In a robot's forearm a small drive turns the front half by way of a hub. This piece holds the drive, steadies the hub and houses a moving wire spiral. Datum: forearm axis at the drive's front face, z toward the hand.

- Two forks, inner faces at y = ±26, 30 wide, ending at z = 6.8: M3 screws at x ±11, z −10 and 2.5. The +y fork has Ø3 pin holes at x ±11, z −3.75.
- Drive below z = 0: Ø44, six M2 threads on Ø39.6 every 60° from −y; Ø2 pins, 2.5 proud, at 15 and 165° toward +x.
- Hub: 25 x 32 x 4 bearing, top at z = 8; Ø27 neck above; Ø52 lid from z = 13.3. Its lug, radius 28.5, 24° wide, z 13.3 to 15.8, rests at −x and must stop between 160 and 162° each way.
- Three 1.5 mm wires, stacked, wind round the neck and enter near 110° from +x.
- Peak 14 N m twist, 8 N m bending; 1,000 a year.

Three jobs share one axis, so I mill them into one piece of 6061-T6: a block of 50 x 52 mm with cut corners, under a Ø57 collar.

From below, a Ø44.06 bore, 14 mm deep, takes the drive's drum. From above comes the hub bearing's seat. It is Ø32.06, deliberately loose: the drive's own bearing already fixes the axis, and a tight second seat would fight it. Bonded with play, the ring settles where the drive puts it. Endways it needs room too. The hub's neck bears on the inner ring, and at fine tolerances the lengths can err by 0.2 mm; in a seat 4 mm deep, just the bearing's width, screwing the hub to the drive would then squeeze the balls. So the seat is 4.3 mm deep, which leaves at least 0.1 mm free under the ring; the bond holds the ring endways.

A wall of 26.5 mm inner radius and 2 mm thickness stands on top and keeps the wires in; a 52° gap lets them enter. At +x a tooth, 12° wide, rises 2.5 mm above the wall. With the 24° lug it stops the hub by 162°. At 14 N m the force is 14/0.0265 = 530 N, and the tooth's root, 5.8 x 2 mm, sees 46 MPa in shear.

The M2 heads sink below the wires' floor. Fork screws and pins enter from the sides, drilled in a jig.

The model, in CadQuery:

```python
"""The seat of J5, the drive that turns the front forearm. The origin lies on the forearm's axis, 90 below the drive's front face: z here is the brief's z + 90.
The hub bearing is bonded in with play, and so settles on the drive's axis. The harness winds up inside the wall, and the stop tooth stands on it."""

import math
import cadquery as cq

LEAD_IN = 0.3
TIGHT = 0.02
REGISTER = 0.06
PITCH = {2: 0.4, 3: 0.5}
CLEARANCE = {2: 2.4, 3: 3.4}
DOWEL_PLAY = 0.06  # in the piece that slips over a pair of dowels
MOUNT_DOWEL_ANGLES = (15, 165)
COLUMN_D = 72
ELBOW_FORK_HALF = 15
ELBOW_FORK_INNER = (26, 30.5)
J5_FACE = 90
J5_SEAT = (76, 98)
J5_SEAT_HALF = 25
J5_SEAT_SCREWS_AT = (11, (80, 92.5))
CASSETTE_R, CASSETTE_Z, CASSETTE_DOOR, J5_TOOTH_HALF, J5_TOOTH_TOP = (26.5, 28.5), (97, 103), (110, 26), 6, 105.5  # the wall round J5's spiral; its door's place and half width and its stop tooth's are angles
J5_SEAT_CORNER = ((J5_SEAT_HALF, 14), (ELBOW_FORK_HALF + 1.5, ELBOW_FORK_INNER[0]))
LEFT, RIGHT = 1, -1  # the driven side, +y, and the idler side
DRIVE_D, DRIVE_CIRCLE, DRIVE_M = 44, 39.6, 2
HUB_BEARING = (25, 32, 4)
HUB_BEARING_FLOAT = 0.3  # room under the hub bearing, so that screwing the hub to the drive doesn't load the balls


def level(z):
    return cq.Workplane("XY", origin=(0, 0, z))


def polar(r, angle):
    return r * math.cos(math.radians(angle)), r * math.sin(math.radians(angle))


def wedge(z, height, angle, half_angle):
    corners = [(0, 0), polar(COLUMN_D, angle - half_angle), polar(COLUMN_D, angle + half_angle)]
    return level(z).polyline(corners).close().extrude(height)


def drilled(*steps):
    """A blind hole's solid along +z, from its steps (diameter, depth) and with the drill's point."""
    points, start = [(0, 0)], 0
    for d, depth in steps:
        points += [(d / 2, start), (d / 2, depth)]
        start = depth
    points.append((0, start + steps[-1][0] / 2 * math.tan(math.radians(20))))
    return cq.Workplane("XZ").polyline(points).close().revolve(360, (0, 0, 0), (0, 1, 0)).val()


(foot, top), (_, outside, width), y = J5_SEAT, HUB_BEARING, ELBOW_FORK_INNER[0]

# The octagonal block, and the cassette's wall on it
quarter = list(J5_SEAT_CORNER)
half = quarter + [(-cx, cy) for cx, cy in quarter[::-1]]
octagon = half + [(-cx, -cy) for cx, cy in half]
part = (
    level(foot).polyline(octagon).close().extrude(CASSETTE_Z[0] - foot)
    .edges("|Z").fillet(3)
    .union(level(CASSETTE_Z[0]).circle(CASSETTE_R[1]).extrude(J5_TOOTH_TOP - CASSETTE_Z[0]))
    .cut(level(top).circle(CASSETTE_R[0]).extrude(J5_TOOTH_TOP - top))
    .cut(wedge(top, J5_TOOTH_TOP - top, *CASSETTE_DOOR))
)

# The stop tooth stands above the rest of the wall
tooth_height = J5_TOOTH_TOP - CASSETTE_Z[1]
part = part.cut(
    level(CASSETTE_Z[1]).circle(CASSETTE_R[1] + 1).extrude(tooth_height)
    .cut(wedge(CASSETTE_Z[1], tooth_height, 0, J5_TOOTH_HALF))
)

# The seats of the drive and the hub bearing, with their lead-ins
drive_r = (DRIVE_D + REGISTER) / 2
bearing_r = (outside + REGISTER) / 2
bearing_floor = top - width - HUB_BEARING_FLOAT
part = part.cut(
    cq.Workplane("XZ")
    .polyline([
        (0, foot),
        (drive_r + LEAD_IN, foot),
        (drive_r, foot + LEAD_IN),
        (drive_r, J5_FACE),
        (outside / 2 - 1, J5_FACE),
        (outside / 2 - 1, bearing_floor),
        (bearing_r, bearing_floor),
        (bearing_r, top - LEAD_IN),
        (bearing_r + LEAD_IN, top),
        (0, top),
    ])
    .close()
    .revolve(360, (0, 0, 0), (0, 1, 0))
)

# The drive's screws, with sunk heads, and its dowels
part = (
    part.copyWorkplane(level(top))
    .polarArray(DRIVE_CIRCLE / 2, 30, 360, 6)
    .cboreHole(CLEARANCE[DRIVE_M], 4.5, top - J5_FACE - 5, top - J5_FACE)
)
part = (
    part.copyWorkplane(level(top))
    .pushPoints([polar(DRIVE_CIRCLE / 2, a - 90) for a in MOUNT_DOWEL_ANGLES])
    .hole(DRIVE_M + DOWEL_PLAY, top - J5_FACE)
)

# The fork's screws on both sides: the lower ones run through into the drive's seat
x, (low, high) = J5_SEAT_SCREWS_AT
tapped = drilled((3, 6.3), (3 - PITCH[3], 6.3 + 1.5 * PITCH[3]))
for hand in (LEFT, RIGHT):
    side = cq.Plane(origin=(0, hand * y, 0), xDir=(hand, 0, 0), normal=(0, -hand, 0))
    part = part.cut(cq.Workplane(side).pushPoints([(-x, low), (x, low)]).circle(3 / 2).extrude(8))
    part = part.cut(cq.Workplane(side).pushPoints([(-x, high), (x, high)]).eachpoint(lambda loc: tapped.moved(loc), True))

# The fork's dowels, on the driven side
dowel = drilled((3 - TIGHT, 4.2 + 0.6))
middle = (low + high) / 2
part = part.cut(
    cq.Workplane("XZ", origin=(0, y, 0))
    .pushPoints([(-x, middle), (x, middle)])
    .eachpoint(lambda loc: dowel.moved(loc), True)
)

result = part
```
